This part closes one flank of a sewer crawler's pressurised body and carries that side's drive. Datum: midway between the axles, at mid-height; plus is rearward.

- Tub: flank from −159 to +180, ±39 high. M4 threads at −144 and 160 (±30 high) and at −88, −64, 0, 64, 116 (±33.5). Its seal cord runs 28 mm from the line between the axles. The upper screws at −88 and −64 also hold the lifting bail's bracket, outside.
- Axle carriers at ±127.8: pilot 35.96 diameter, 2 long; 58 flange outside; four M4 threads on a 43 circle at 45°, and outside them an O-ring in the flange, on a 51.5 circle, that seals on the cover. A 25 mm hub turns in each opening.
- Motor bracket inside: M4 threads at 76.8 and 93.8, ±8 high, for screws from outside on bonded sealing washers; 4 mm dowels, 3 proud, at 75.3 and 99.3. They set a bevel mesh at 127.8.
- Chain guide inside: 3 mm dowels at −35 and 50.

Loads: 0.8 bar inside; 120 N on a wheel 112 mm out. Sewage outside. 300 a year, serving left and right.

I mill it from 6 mm 6061-T6 plate and anodise it with the seats masked. The pressure acts on about 168 cm², which is 1.35 kN, or 96 N on each of 14 screws.

Each axle gets a 36 mm recess 2.3 deep. The carrier's pilot is 2 long, so only its flange seats and the axle stands square. The 28 mm hole behind leaves 1.5 mm round the hub. The carrier screws are countersunk from inside, so that no head stands up in the chain's room.

The bracket's dowel nearer the mesh enters a round hole. The other enters a slot that points at it, so the spacing need not be exact. Both are blind, 3.6 deep, and leave 2.4 mm of wall against leaks.

All holes are symmetric about mid-height. Turned over about its long axis, the same piece closes the other flank with its dowel holes still inside.

The part in FreeCAD (millimetres):

```python
"""Side cover. Sketched with x along the body; turned over, the same piece closes the other side."""

import FreeCAD as App
import Part
from FreeCAD import Vector
from math import cos, radians, sin

Z = Vector(0, 0, 1)
SIDES = (1, -1)  # above and below mid-height


def polar(r, angle):
    return r * cos(radians(angle)), r * sin(radians(angle))


def circle_of(r, count, start=0):
    return [polar(r, start + k * 360 / count) for k in range(count)]


CLEAR = {2: 2.4, 2.5: 2.9, 3: 3.4, 4: 4.5, 5: 5.5, 6: 6.6, 8: 9}
TIGHT = 0.02
DOWEL_PLAY, DOWEL_RUN = 0.03, 0.8  # of two dowels, one enters a reamed hole and the other a slot that points at it: its play, and its length between centres
CHAIN_PITCH, CHAIN_LINKS, SPROCKET_TEETH, CHAIN_SLACK = 8, 80, 16, 0.8  # 05B-1 roller chain to ISO 606
WHEELBASE = (CHAIN_PITCH * (CHAIN_LINKS - SPROCKET_TEETH) - CHAIN_SLACK) / 2
AXLE_Y = WHEELBASE / 2
BODY_FRONT = -159
BODY_HALF = 44
BODY_H = 39
COVER_T = 6
BODY_REAR = 180
COVER_X = BODY_HALF + COVER_T
BRACKET_SCREWS = [(-88, 33.5), (-64, 33.5)]
COVER_SCREWS = [(y, s * z) for y, z in [(-144, 30), *BRACKET_SCREWS, (0, 33.5), (64, 33.5), (116, 33.5), (160, 30)] for s in SIDES]
MOTOR_Y = AXLE_Y - 56.5
MOUNT_SCREWS, MOUNT_DOWELS = [(MOTOR_Y + y, s * 8) for y in (5.5, 22.5) for s in SIDES], [(MOTOR_Y + y, 0) for y in (4, 28)]
GUIDE_DOWELS = [(-35, 0), (50, 0)]
CARRIER_X = 48
CARRIER_SCREWS = circle_of(21.5, 4, 45)
CARRIER_RELIEF = 0.3


def on_z(z, points):
    return [Vector(a, b, z) for a, b in points]


def rounded_box(a0, a1, b0, b1, r, height):
    """A plate standing on z = 0, with its upright corners rounded."""
    corners = [
        (Vector(a1 - r, b0 + r, 0), 270),
        (Vector(a1 - r, b1 - r, 0), 0),
        (Vector(a0 + r, b1 - r, 0), 90),
        (Vector(a0 + r, b0 + r, 0), 180),
    ]
    arcs = [[c + Vector(*polar(r, start + turn), 0) for turn in (0, 45, 90)] for c, start in corners]
    edges = []
    for k, arc in enumerate(arcs):
        edges.append(Part.Arc(*arc).toShape())
        edges.append(Part.makeLine(arc[2], arcs[(k + 1) % 4][0]))
    return Part.Face(Part.Wire(edges)).extrude(Z * height)


def bore(shape, points, way, d, depth, lead=0):
    """Round holes from a face that looks the given way, with a lead-in chamfer."""
    shape = shape.cut([Part.makeCylinder(d / 2, depth, p, -way) for p in points])
    if lead:
        shape = shape.cut([Part.makeCone(d / 2 + lead, d / 2, lead, p, -way) for p in points])
    return shape


def countersunk(shape, points, way, d, depth):
    return bore(shape, points, way, CLEAR[d], depth, lead=(2.24 * d - CLEAR[d]) / 2 + 0.05)


def dowel_slot(shape, at, d, depth):
    """The slot for the second dowel of a pair, along x, going up from the given point."""
    r = (d + DOWEL_PLAY) / 2
    slot = rounded_box(-r - DOWEL_RUN / 2, r + DOWEL_RUN / 2, -r, r, r - 0.001, depth)
    return shape.cut(slot.translated(at))


COVER_DOWEL = (4, 3.6)  # diameter and depth

cover = rounded_box(BODY_FRONT, BODY_REAR, -BODY_H, BODY_H, 1, COVER_T)
cover = bore(cover, on_z(COVER_T, COVER_SCREWS), Z, CLEAR[4], COVER_T)
for y in (-AXLE_Y, AXLE_Y):
    cover = bore(cover, [Vector(y, 0, COVER_T)], Z, 28, COVER_T)
    cover = bore(cover, [Vector(y, 0, COVER_T)], Z, 36, COVER_X - CARRIER_X + CARRIER_RELIEF, lead=0.3)  # deeper than the carrier's pilot, so that only its flange seats
    cover = countersunk(cover, [Vector(y + a, b, 0) for a, b in CARRIER_SCREWS], -Z, 4, COVER_T)
cover = bore(cover, on_z(COVER_T, MOUNT_SCREWS), Z, CLEAR[4], COVER_T)
cover = bore(cover, on_z(0, MOUNT_DOWELS[1:]), -Z, *COVER_DOWEL)  # the dowels set the bevel mesh and take its forces
cover = dowel_slot(cover, Vector(*MOUNT_DOWELS[0], 0), *COVER_DOWEL)
cover = bore(cover, on_z(0, GUIDE_DOWELS), -Z, 3 - TIGHT, 4)

result = cover.removeSplitter()
Part.show(result)
```
